Each half of a pool robot's brush turns on its own shaft, which a pinion drives at the outer end. Distances are from the robot's middle plane, in mm. The inner bush has a 6 mm bore from 1 to 5. Two brush hubs sit at 5.2 to 17 and 132 to 143.8, with 8.1 mm bores and flats 6.3 apart; the pinion, at 174 to 186, has the same bore. The outer bush, 8 mm, spans 162.5 to 170. The wheel's inside begins at 193.4. The shaft is pushed in from outside, through both hubs, before the outer bush goes on. If the brush jams, the pinion passes 1.6 N m and pushes sideways with 100 N. It runs wet, with salt, chlorine and sand, at about 100 rpm. Plan for 80,000 a year.

Salt and chlorine point to stainless 316, and a long slim part with several diameters is bar work: turned from 8 mm bar, then two flats are milled.

Since it goes in from outside, its inner end is the thinnest: a 5.9 mm tip for the inner bush, with a chamfer, and a shoulder at 5.2. From there it stays 8 mm with flats 6.2 apart, through both hubs. Past 162 it is 7.9 mm and round, to run in the outer bush, then flat again under the pinion. It ends at 189.

Two grooves, 6 mm in diameter, take clips. The one at 161.25 stops the shaft moving outward against the bush; the one at 186.05 holds the pinion. The inner groove is the weakest section, as it passes the whole torque: 1.6 N m gives 38 MPa in shear, and the overhung 100 N about 60 MPa in bending. Both are low for 316.

The model, in FreeCAD:

```python
"""Brush shaft, along z. Its inner end is at z = 0, which lies 0.6 mm from the robot's middle plane; +z points outward."""

import FreeCAD as App
import Part
from FreeCAD import Vector

SHAFT_D = 8
JOURNAL_D = 7.9
TIP_D = 5.9
FLAT = 3.1
GEAR_HUB = (150.6, 161.2)
PINION_W = 12
WHEEL_PINION_X = 174
CLIP_D = 6
GROOVE_W = 0.75
SHAFT_END = 189
GROOVES = (GEAR_HUB[1] + 0.05, WHEEL_PINION_X + PINION_W + 0.05)
BRUSH_SHAFT_X = (0.6, 5.2)


def turned(*profile):
    """A solid of revolution about z through points r, z."""
    points = [Vector(r, 0, z) for r, z in profile]
    face = Part.Face(Part.makePolygon(points + points[:1]))
    return face.revolve(Vector(0, 0, 0), Vector(0, 0, 1), 360)


def both(shape):
    """A shape and its mirror image on the other side of the shaft's axis."""
    return [shape, shape.mirror(Vector(0, 0, 0), Vector(1, 0, 0))]


def flats(flat, z0, z1):
    """What two flats take off a shaft, toward +x and -x."""
    return both(Part.makeBox(SHAFT_D - flat, 2 * SHAFT_D, z1 - z0, Vector(flat, -SHAFT_D, z0)))


def shaft_profile(start, shoulder):
    """Radius and length along a cross shaft, from its inner end."""
    tip, bar, journal, clip = TIP_D / 2, SHAFT_D / 2, JOURNAL_D / 2, CLIP_D / 2
    points = [(tip - 0.5, start), (tip, start + 0.5), (tip, shoulder), (bar - 0.3, shoulder), (bar, shoulder + 0.3)]
    for x, before in zip(GROOVES, (bar, journal)):
        points += [(before, x), (clip, x), (clip, x + GROOVE_W), (journal, x + GROOVE_W)]
    return [(r, x - start) for r, x in [(0, start), *points, (journal, SHAFT_END - 0.6), (journal - 0.6, SHAFT_END), (0, SHAFT_END)]]


def shaft_flats(start, shoulder):
    return [(shoulder - start - 0.5, GROOVES[0] + GROOVE_W / 2 - start), (WHEEL_PINION_X - start, SHAFT_END + 1 - start)]


def cross_shaft(start, shoulder):
    shaft = turned(*shaft_profile(start, shoulder))
    return shaft.cut([cut for span in shaft_flats(start, shoulder) for cut in flats(FLAT, *span)])


result = cross_shaft(*BRUSH_SHAFT_X)
Part.show(result)
```
